- A robot's harness comes up through the middle of its waist joint. This part closes the joint round it against dust and spatter.
- Datum: waist axis, on a flat machined iron face; angles run anticlockwise from straight ahead.
- The face has an 80 mm bore for a lip seal. Inside it stands a sleeve with a 54 mm bore.
- A motor with a 100 mm square flange stands on the same face, centred 80 mm out at 215°, one side square to that line. It covers its own part of the bore.
- M8 grease plugs sit at radius 59 mm, at 20° and 142°, and must stay reachable.
- Harness: 29 mm bundle in a split rubber grommet made for a 42 mm hole.
- Face, motor and plugs turn together; the sleeve stands still, ending 1 mm below the face. 300 a year.

This is a flat lid with an awkward neighbour. The motor stands over part of the bore, so the lid only has to cover the rest and meet the motor's side closely.

I start from a disc of 53 mm radius. That covers the 40 mm radius bore and stays 2 mm inside the grease plugs. A straight cut 29.5 mm from the axis leaves 0.5 mm to the motor's flange. Over the bore this alone would be an open slot about 53 mm long, which lets dust down onto the lip seal, so a bead of silicone sealant fills it once lid and motor are screwed down. The bead runs the whole 88 mm of the cut, so that both its ends lie over iron. It is a paste that cures in air; anaerobic flange sealant would not set in an open gap. It is drawn along the corner from above and not pressed through: under the middle of the cut the rim of the standing sleeve is little more than 1 mm away, and paste that hangs down would stick to it or drop onto the lip seal. Whoever lifts the lid or the motor later cuts the bead and lays a new one. The 42 mm hole for the grommet is central, and the strip left beside the motor is 8.5 mm wide.

Three M4 screws hold it at 47 mm radius, at 35°, 125° and 305°. The fourth place of that square pattern lies under the motor. Between thread and seal bore there remain 5 mm of iron.

The harness tugs at the grommet as the arm turns, so the sheet is 3 mm S235. It is laser-cut, tumbled and powder coated; every feature lies in one plane.

The model, in CadQuery:

```python
"""Waist cover. The origin is on the waist axis, 315 mm below the iron face; X points straight ahead and Z up."""

import math
import cadquery as cq


def polar(radius, angle, about=(0, 0)):
    return about[0] + radius * math.cos(math.radians(angle)), about[1] + radius * math.sin(math.radians(angle))


def ring(pitch_circle, count, first=0, about=(0, 0)):
    return [polar(pitch_circle / 2, first + 360 * k / count, about) for k in range(count)]


CLEARANCE = {3: 3.4, 4: 4.5, 5: 5.5, 6: 6.6, 8: 9, 10: 11, 12: 13.5, 16: 18}
J1_MOTOR_SQUARE = 100
J1_MODULE, J1_PINION_TEETH, J1_WHEEL_TEETH = 2, 19, 61


def centres(module, pinion_teeth, wheel_teeth):
    return module * (pinion_teeth + wheel_teeth) / 2


GEARCASE_TOP = 315
J1_MOTOR_ANGLE = 215
J1_MOTOR_AT = polar(centres(J1_MODULE, J1_PINION_TEETH, J1_WHEEL_TEETH), J1_MOTOR_ANGLE)
WAIST_COVER_R, WAIST_COVER_T, WAIST_GROMMET_D = 53, 3, 42
WAIST_COVER_SCREWS = ring(94, 4, J1_MOTOR_ANGLE)[1:]

motor = (
    cq.Workplane(cq.Plane(origin=(*J1_MOTOR_AT, GEARCASE_TOP), xDir=(*polar(1, J1_MOTOR_ANGLE), 0), normal=(0, 0, 1)))
    .rect(J1_MOTOR_SQUARE + 1, J1_MOTOR_SQUARE + 1)  # silicone sealant, not drawn, fills the gap to the motor
    .extrude(WAIST_COVER_T)
)

cover = (
    cq.Workplane("XY", origin=(0, 0, GEARCASE_TOP))
    .circle(WAIST_COVER_R)
    .circle(WAIST_GROMMET_D / 2)
    .pushPoints(WAIST_COVER_SCREWS)
    .circle(CLEARANCE[4] / 2)
    .extrude(WAIST_COVER_T)
    .cut(motor)
)

result = cover
```
